Each robot joint has a small solenoid that pushes its brake free. It needs a holder on two posts, the same for both joint sizes.

- Datum: the solenoid's axis, with x pointing outward from the joint.
- Solenoid: 13 mm diameter with a flat shoulder and a threaded nose M8 × 0.75, 2.5 mm long. The push rod leaves through the nose.
- Posts: hexagons 4.5 mm across flats, tops level, at x = 1.5, y = ±9.5 mm. Each has an M2.5 thread 6 mm deep; the screws are 8 mm long.
- The solenoid pushes with 2 N and makes 1.4 W for as long as the arm is on. That heat must reach the posts.
- 9,000 a year.

With a load of 2 N, heat and thread length decide. A flat piece of 5052, laser cut and then drilled and tapped in a jig, does both jobs at this volume.

The thickness of 2.5 mm equals the nose, so all of its thread is used and nothing stands out below. It also leaves the M2.5 screws 5.5 mm in the posts, just short of the bottom.

The outline is a 13 mm disc, which backs the solenoid's whole shoulder, crossed by a bar 7 mm wide with round ends over the posts. The corners between them have a 2 mm radius. Each side of the bar offers 7 × 2.5 mm to the heat over some 5 mm, so the drop is under 2 K.

CAD program (CadQuery, mm):

```python
"""Solenoid bracket. Holds the brake's solenoid on two posts, which also lead its heat away."""

import math
import cadquery as cq

CLEAR = {2.5: 2.9, 3: 3.4, 4: 4.5, 6: 6.6, 8: 9}
SOLENOID_D = 13
NOSE_M = 8
BRACKET_T = 2.5
BRACKET_EAR = 3.5
POST_M = 2.5
POSTS = ((1.5, -9.5), (1.5, 9.5))


def bracket_blank():
    ears = (
        cq.Workplane("XY")
        .center(POSTS[0][0], 0)
        .slot2D(math.dist(*POSTS) + 2 * BRACKET_EAR, 2 * BRACKET_EAR, 90)
        .extrude(BRACKET_T)
    )
    return (
        cq.Workplane("XY")
        .circle(SOLENOID_D / 2)
        .extrude(BRACKET_T)
        .union(ears)
        .edges("|Z")
        .filter(lambda e: 1 < abs(e.Center().y) < SOLENOID_D / 2)
        .fillet(2)
    )


bracket = (
    bracket_blank()
    .faces(">Z")
    .workplane(origin=(0, 0, 0))
    .hole(NOSE_M)
    .pushPoints(POSTS)
    .hole(CLEAR[POST_M])
)

result = bracket
```
